A hollow hub turns at up to 150 rpm in a cast housing. This part closes the housing on the flask side, keeps the bearing in, and guides a pin that locks the hub by hand. Datum: the housing's spot face, distances outward.

- Housing: 42 mm bore, 58 mm spot face, three M3 threads 8 mm deep on a 25 mm radius at 60, 180 and 300°.
- Bearing: outer ring 42 mm, its face at −8. It needs 0.25 mm of end float. Its inner ring, 34.6 mm across, turns.
- Hub: 34.4 mm diameter, passing through.
- A nut turns with the hub from +10 outward.
- Lock pin: 4 mm, radial, at +5.5 and 225°. A 2 mm spring pin parallel to the hub keeps it in, 23.6 mm out along the lock pin and 2.5 mm beside its centre line. Pressed in to lock, the pin reaches to 14.8 mm from the hub's axis, and its 2.8 mm waist, which clears the spring pin, lies from 19.7 to 24.5 mm.
- Loads: 50 N outward from the bearing; 116 N sideways on the lock pin.
- Drips of water and solvent. Yearly need: 1,500.

All the working faces are round and share one axis, so the ring is turned from 6061 tube. The loads are small enough for aluminium. Pressed in, the lock pin bears only on either side of its waist, on 2.2 mm next to the hub and 4 mm at the rim. Its 116 N acts about 16 mm from the axis, so the inner land takes 116 × (26.5 − 16) / (26.5 − 18.6) = 154 N, which is 154 / (4 × 2.2) = 17.5 MPa on average.

A spigot of 41.96 mm centres the ring in the housing and ends 0.25 mm short of the bearing. Its nose is bored to 38.5 mm, so it can touch only the outer ring.

The flange is 57 mm across and 9 mm thick. That surrounds the lock pin and stops 1 mm short of the turning nut. Its 35 mm bore leaves 0.3 mm round the hub, a narrow gap against drips.

Three countersunk holes keep the screw heads out of the nut's way. The 4.1 mm pin hole is drilled radially, and the 2 mm keeper hole crosses its edge from the end face. Both are drilled in a jig, keeper first, so that the small drill does not break into an open hole.

The model, in build123d:

```python
"""Bearing ring. Z runs outward along the hub's axis; the housing's spot face, the datum, is at z = 28."""

from itertools import pairwise
from math import acos, cos, hypot, radians, sin, tan
from build123d import *

def sind(a): return sin(radians(a))


def cosd(a): return cos(radians(a))


def polar(r, *angles): return [(r * cosd(a), r * sind(a)) for a in angles]


CLEAR = {2: 2.4, 3: 3.4, 4: 4.5, 5: 5.5, 8: 9}
SUNK_HEAD = 6.72
SPOT_X = 28
BEARING_D = 42
BEARING_W = 7
CHAMBER = 13
SHOULDER_R = 17.2
BEARING_OUT = CHAMBER + BEARING_W
RING_D = 57
RING_END = 37
RING_HOLES = polar(25, 60, 180, 300)
END_FLOAT = 0.25
LOCK_D = 4
LOCK_Z = 33.5
LOCK_TURN = 225
LOCK_KEEPER = (23.6, 2.5)
LOCK_KEEPER_D = 2
HIGH = (Align.CENTER, Align.CENTER, Align.MAX)
CUT = Mode.SUBTRACT


def rounded(points):
    """Corners (x, y, radius) become arcs (x, y, mid x, mid y)."""
    out = []
    for k, point in enumerate(points):
        if len(point) != 3:
            out.append(tuple(point))
            continue
        p, r = Vector(*point[:2]), point[2]
        u, v = ((Vector(*points[j % len(points)][:2]) - p).normalized() for j in (k - 1, k + 1))
        half = acos(u.dot(v)) / 2
        a, m, b = p + u * (r / tan(half)), p + (u + v).normalized() * (r / sin(half) - r), p + v * (r / tan(half))
        if not out or hypot(a.X - out[-1][0], a.Y - out[-1][1]) > 1e-6:
            out.append((a.X, a.Y))
        out.append((b.X, b.Y, m.X, m.Y))
    return out


def outline(points):
    points = rounded(points)
    return Face(Wire([Edge.make_three_point_arc(a[:2], b[2:], b[:2]) if len(b) == 4 else Edge.make_line(a[:2], b[:2])
                      for a, b in pairwise(points + [points[0][:2]]) if hypot(a[0] - b[0], a[1] - b[1]) > 1e-6]))


def turned(profile):
    with BuildPart() as body:
        with BuildSketch(Plane.XZ):
            add(outline(profile))
        revolve(axis=Axis.Z)
    return body.part


def holes(plane, spots, d, depth):
    with Locations(plane), Locations(*spots):
        Cylinder(d / 2, depth, align=HIGH, mode=CUT)


RING_BORE, SPIGOT = SHOULDER_R + 0.3, BEARING_D / 2 - 0.02
RING = [(19.25, BEARING_OUT + END_FLOAT), (SPIGOT - 0.4, BEARING_OUT + END_FLOAT), (SPIGOT, BEARING_OUT + 1), (SPIGOT, SPOT_X), (RING_D / 2, SPOT_X),
        (RING_D / 2, RING_END - 0.5), (RING_D / 2 - 0.5, RING_END), (RING_BORE, RING_END), (RING_BORE, BEARING_OUT + 3), (19.25, BEARING_OUT + 3)]
LOCK, LOCK_KEEPER_AT = Rot(0, 0, LOCK_TURN) * Pos(0, 0, LOCK_Z) * Rot(0, 90, 0), Rot(0, 0, LOCK_TURN) * Pos(*LOCK_KEEPER, RING_END)

with BuildPart() as body:
    add(turned(RING))
    with Locations(Plane.XY.offset(RING_END)), Locations(*RING_HOLES):
        CounterSinkHole(CLEAR[3] / 2, SUNK_HEAD / 2, RING_END - SPOT_X, 90)
    holes(Plane(LOCK).offset(RING_D / 2), [(0, 0)], LOCK_D + 0.1, RING_D / 2)
    holes(Plane(LOCK_KEEPER_AT), [(0, 0)], LOCK_KEEPER_D, RING_END - SPOT_X)

result = body.part
```
